- Holds the lower end of an upright ball screw in a robot's lift, four per robot, 1200 a year.
- Datum: the faced seat on the lift's base plate, 96 mm across, with a 56 mm bore and four M6 threads on a 78 mm circle.
- Bearings on the screw: 6004 (20 × 42 × 12) from −7.5 to +4.5 mm; thrust bearing 51105 (25 × 42 × 11) from +9.5 to +20.5; 6205 (25 × 52 × 15) from +20.5 to +35.5.
- The thrust bearing must take all the downward load: 8 kN at worst. Upward pull is at most 1.8 kN, through the 6004.
- A gear turns below −12 mm; only its hub, 26 mm across, reaches higher, up to the 6004's inner ring at −7.5 mm. The ball nut, 80 mm across, comes down to +39.5 mm with its screw heads.
- 150 rpm, dusty surroundings.

All three bearings share one axis, so the housing is a stepped body turned from C45 bar.

Its key feature is a 5 mm web between the 6004 and the thrust bearing. The thrust washer stands on it, and 8 kN bends its 6 mm overhang with under 90 MPa, even if it all presses on the inner edge. The 6004 bears on the other side for the upward pull.

The web is bored to 30 mm. With its chamfer the washer's support starts at 31 mm, and bearing tables allow 32 mm at most for a 51105. A 33 mm bore would start it only at 34 mm, right under the balls. The 30 mm bore still clears the screw and the 6004's inner ring.

The 6205 sits in a 52 mm bore whose step ends 0.5 mm below it. Its outer ring can float, so it guides the screw but cannot steal load from the thrust bearing. The 6004's bore is 0.02 mm tight.

A 94 mm flange, 8.5 mm thick, spreads the load over the base, and a 55.96 mm pilot centres it. The body above is 64 mm across. That leaves 6 mm of wall round the 6205 and 2 mm beside the M6 heads.

The model, in build123d:

```python
"""Screw housing, upright. z counts from the ground under the robot: the brief's datum, the seat, lies at z = 56.5."""

import math
from functools import cache
from build123d import *

CLEAR = {3: 3.4, 4: 4.5, 5: 5.5, 6: 6.6, 8: 9}
PLAY, TIGHT = 0.04, 0.02  # of a pilot or running fit, of a bearing's N7 or m6 seat


def ring(radius, count, start=0.0, centre=(0, 0)):
    turns = [math.radians(start + 360 * k / count) for k in range(count)]
    return [(centre[0] + radius * math.cos(a), centre[1] + radius * math.sin(a)) for a in turns]


RIM_Z = 260
BASE_Z = 47
BASE_T = 10
BASE_TOP = BASE_Z + BASE_T
SPOT = 0.5
HOUSING_PILOT, HOUSING_D, HOUSING_SCREWS, HOUSING_FLANGE = 56, 94, ring(39, 4, 45), 8
SMALL_Z = 49
THRUST_Z = 66
LARGE_Z = 77
SHOULDER_Z = 92
HIGH = (Align.CENTER, Align.CENTER, Align.MAX)


def chamfered(points, edge):
    """(diameter, z) points round a half section as (radius, z), with a lead-in at each outside corner."""
    line = [Vector(d / 2, z) for d, z in points]
    corners = list(zip([line[-1], *line], line, [*line[1:], line[0]]))
    sense = sum(p.cross(b).Z for _, p, b in corners)
    out = []
    for a, p, b in corners:
        square = abs((p - a).dot(b - p)) < 1e-6 and min((p - a).length, (b - p).length) > 2 * edge
        if edge and p.X > 0 and square and (p - a).cross(b - p).Z * sense > 0:
            out += [p + (a - p).normalized() * edge, p + (b - p).normalized() * edge]
        else:
            out.append(p)
    return [(p.X, p.Y) for p in out]


def turned(points, edge=0.5):
    with BuildSketch(Plane.XZ) as section:
        Polygon(*chamfered(points, edge), align=None)
    return section.sketch


def steps(*rows):
    """(diameter, z from, z to) rows as points of a half section."""
    return [point for d, a, b in rows for point in ((d, a), (d, b))]


def drilled(places, d, depth=None):
    """So deep, or right through."""
    with Locations(*places):
        Cylinder(d / 2, depth or 2 * RIM_Z, align=HIGH if depth else Align.CENTER, mode=Mode.SUBTRACT)


SEAT_Z = BASE_TOP - SPOT


@cache
def make_screw_housing():
    """The 6205's outer ring floats, so that the thrust bearing takes all the downward load."""
    face, web, under = BASE_TOP + HOUSING_FLANGE, SMALL_Z + 12, LARGE_Z - 0.5
    with BuildPart() as housing:
        revolve(turned(steps((HOUSING_PILOT - PLAY, SMALL_Z, SEAT_Z), (HOUSING_D, SEAT_Z, face), (64, face, SHOULDER_Z),
                             (52, SHOULDER_Z, under), (43.5, under, THRUST_Z), (30, THRUST_Z, web), (42 - TIGHT, web, SMALL_Z))), Axis.Z)
        drilled(HOUSING_SCREWS, CLEAR[6])
    return housing.part


result = make_screw_housing()
```
